Background: a sliding carriage pushes a spring clip onto a moulding. The arm reaches from the carriage's top to the punch that carries the clip. Datum: the carriage's flat top, at the middle of its rear edge; forward is toward the moulding.

- Carriage top: 35 mm from rear to front, with M6 threads at 12 mm forward, 8 mm to each side. Two 6 mm dowels at 12 mm forward, 21 mm to each side, stand 12 mm out. Their spacing may scatter.
- Punch: 48 mm long, 15.8 mm wide, 10 mm thick, with 6 mm radii at its heel. Its nose is at 114 mm and its underside 10 mm up. An M6 screw holds it down, 34.5 mm behind the nose.
- The punch is pushed back with up to 483 N, 15 mm up, and is replaced when worn.
- At full stroke a fixed nest stands 110 mm forward, and the moulding's underside is 31 mm up.
- Quantity: 10 a year.

The arm is a flat C45 plate, 104 mm long and 20 mm thick, milled from both sides and blackened. It stops 6 mm short of the nest. It is 56 mm wide over the dowels and tapers to 30 mm at the tip.

The punch lies in a slot 16 mm wide and 10 mm deep, open at the front. The slot's closed end takes the thrust, so the M6 screw only holds the punch down, and a worn punch lifts out after one screw. The slot's corners have a 5 mm radius, which the punch's heel clears.

One dowel has a reamed hole. The other has a slot 6.02 mm wide and 8 mm long that points at the first. It lies across the thrust, so both dowels carry it: 242 N each.

The thrust also tips the arm about the carriage's rear edge. Each M6 screw takes 483 x 15/12/2 = 302 N. Their heads are sunk 6.5 mm.

CAD program (build123d, mm):

```python
"""Left arm."""

from dataclasses import dataclass
from build123d import *

PITCH = {4: 0.7, 5: 0.8, 6: 1.0, 8: 1.25, 12: 1.75}  # ISO 261 coarse
CLEARANCE = {4: 4.5, 5: 5.5, 6: 6.6, 8: 9.0}  # ISO 273 medium
COUNTERBORE = {4: 8.0, 5: 10.0, 6: 11.0, 8: 15.0}  # DIN 974-1
COUNTERSINK = {4: 9.2}  # for ISO 10642
LEAD_IN = 0.5  # chamfer at the mouth of every reamed or bored seat
REAM_STOCK, REAM_ROOM = 0.2, 1.5  # the drill under a reamer: smaller by, deeper by
DOWEL_SLOT_RUN, DOWEL_SLOT_PLAY = 2, 0.02  # on the loose side, the second dowel of each pair stands in a slot that is so much longer and wider than it
TAP_ROOM = 3  # pitches of core hole under a blind thread
WAY = {"+X": (1, 0, 0), "-X": (-1, 0, 0), "+Y": (0, 1, 0), "-Y": (0, -1, 0), "+Z": (0, 0, 1), "-Z": (0, 0, -1)}


@dataclass
class Holes:
    """One line of a piece's hole table. kind: drilled, milled, reamed, bored, tapped, screw or countersunk (for the last three, d is the thread)."""

    kind: str
    side: str  # the face that they open on
    at: list  # their mouths
    d: float
    deep: float
    through: bool = False
    sunk: float = 0  # depth of a screw's counterbore
    fine: float = 0  # a fine pitch

    @property
    def pitch(self):
        return self.fine or PITCH[self.d]

    @property
    def core(self):
        return round(self.d - self.pitch + 0.001, 1)

    @property
    def pilot(self):
        return round(self.d - REAM_STOCK, 1)


@dataclass
class DowelSlot:
    """Takes the second dowel of a pair and points at the first, so that it sets the angle and leaves their distance free."""

    side: str  # the face that it opens on
    pair: list  # the two dowels on that face
    d: float
    deep: float
    through: bool = False

    @property
    def length(self):
        return self.d + DOWEL_SLOT_RUN

    @property
    def width(self):
        return self.d + DOWEL_SLOT_PLAY


ARM_L, ARM_W, ARM_TIP_W, ARM_ROOT, ARM_T = {"left": 104, "right": 71}, 56, 30, 24, 20
ARM_FIXING_X, ARM_SCREW_Y, ARM_DOWEL_Y = 12, 8, 21
FINGER_L = 48
FINGER_W = 16
FINGER_T = 10
FINGER_OUT = 10
FINGER_SCREW = 34.5


def facing(point, way, x_way=None):
    """A place whose z points the named way."""
    return Plane(origin=point, z_dir=WAY[way], x_dir=WAY[x_way or ("+Y" if "X" in way else "+X")]).location


def disc(d, z0, z1, mode=Mode.ADD):
    """A cylinder about z between two heights."""
    with Locations((0, 0, (z0 + z1) / 2)):
        Cylinder(d / 2, z1 - z0, mode=mode)


def countersink(d):
    """A 90 degree cone, d across at z = 0."""
    Cone(0, d / 2, d / 2, align=(Align.CENTER, Align.CENTER, Align.MAX), mode=Mode.SUBTRACT)


def rounded(xs, ys, r, z=0):
    """A rectangle with round corners between two values on x and y."""
    with BuildSketch(Plane.XY.offset(z)) as sketch:
        with Locations((sum(xs) / 2, sum(ys) / 2)):
            RectangleRounded(xs[1] - xs[0], ys[1] - ys[0], r)
    return sketch.sketch


def both(half):
    return -half, half


def cut_holes(table):
    """Cuts a hole table into the piece that is being built. Threads are plain, at the major diameter."""
    for h in table:
        with Locations(*[facing(p, h.side) for p in h.at]):
            disc(CLEARANCE[h.d] if h.kind in ("screw", "countersunk") else h.d, -h.deep, 0, Mode.SUBTRACT)
            if h.sunk:
                disc(COUNTERBORE[h.d], -h.sunk, 0, Mode.SUBTRACT)
            if h.kind == "countersunk":
                countersink(COUNTERSINK[h.d])
            if h.kind in ("reamed", "bored"):
                countersink(h.d + 2 * LEAD_IN)
            if h.kind == "tapped" and not h.through:
                disc(h.core, -h.deep - TAP_ROOM * h.pitch, 0, Mode.SUBTRACT)
            if h.kind == "reamed" and not h.through:
                disc(h.pilot, -h.deep - REAM_ROOM, 0, Mode.SUBTRACT)


def slot_outline(slot, depth, wider=0):
    hole, middle = (Vector(p) for p in slot.pair)
    with BuildSketch(Plane(origin=middle, x_dir=middle - hole, z_dir=WAY[slot.side]).offset(-depth)) as sketch:
        SlotOverall(slot.length + 2 * wider, slot.width + 2 * wider)
    return sketch.sketch


def cut_slot(slot):
    """Cuts a dowel's slot into the piece that is being built, with a lead-in at each mouth."""
    extrude(slot_outline(slot, 0), -slot.deep, mode=Mode.SUBTRACT)
    extrude(slot_outline(slot, 0, LEAD_IN), -LEAD_IN, taper=45, mode=Mode.SUBTRACT)
    if slot.through:
        extrude(slot_outline(slot, slot.deep, LEAD_IN), LEAD_IN, taper=45, mode=Mode.SUBTRACT)


def polygon(corners):
    """An outline through (x, y) or (x, y, corner radius), anticlockwise."""
    with BuildSketch() as sketch:
        Polygon(*[c[:2] for c in corners], align=None)
        for c in corners:
            if len(c) > 2:
                fillet(sketch.vertices().sort_by_distance((*c[:2], 0))[0], c[2])
    return sketch.sketch


def arm_outline(side):
    tip = ARM_L[side]
    return [(0, -ARM_W / 2, 2), (ARM_ROOT, -ARM_W / 2), (tip, -ARM_TIP_W / 2, 3), (tip, ARM_TIP_W / 2, 3), (ARM_ROOT, ARM_W / 2), (0, ARM_W / 2, 2)]


def finger_slot(side):
    """From the seat that takes the punch's thrust to beyond the tip."""
    return ARM_L[side] + FINGER_OUT - FINGER_L, ARM_L[side] + FINGER_W


ARM_SLOT = DowelSlot("-Z", [(ARM_FIXING_X, y, 0) for y in both(ARM_DOWEL_Y)], 6, 13)  # across the thrust, so that both dowels carry it


def arm_holes(side):
    return [
        Holes("screw", "+Z", [(ARM_FIXING_X, y, ARM_T) for y in both(ARM_SCREW_Y)], 6, ARM_T, through=True, sunk=6.5),
        Holes("reamed", "-Z", ARM_SLOT.pair[:1], ARM_SLOT.d, ARM_T, through=True),
        Holes("tapped", "+Z", [(ARM_L[side] + FINGER_OUT - FINGER_SCREW, 0, ARM_T - FINGER_T)], 6, ARM_T - FINGER_T, through=True),
    ]


FINGER_HEEL_R = 5
side = "left"

with BuildPart() as piece:
    extrude(polygon(arm_outline(side)), ARM_T)
    extrude(rounded(finger_slot(side), both(FINGER_W / 2), FINGER_HEEL_R, ARM_T), -FINGER_T, mode=Mode.SUBTRACT)
    cut_holes(arm_holes(side))
    cut_slot(ARM_SLOT)

result = piece.part
```
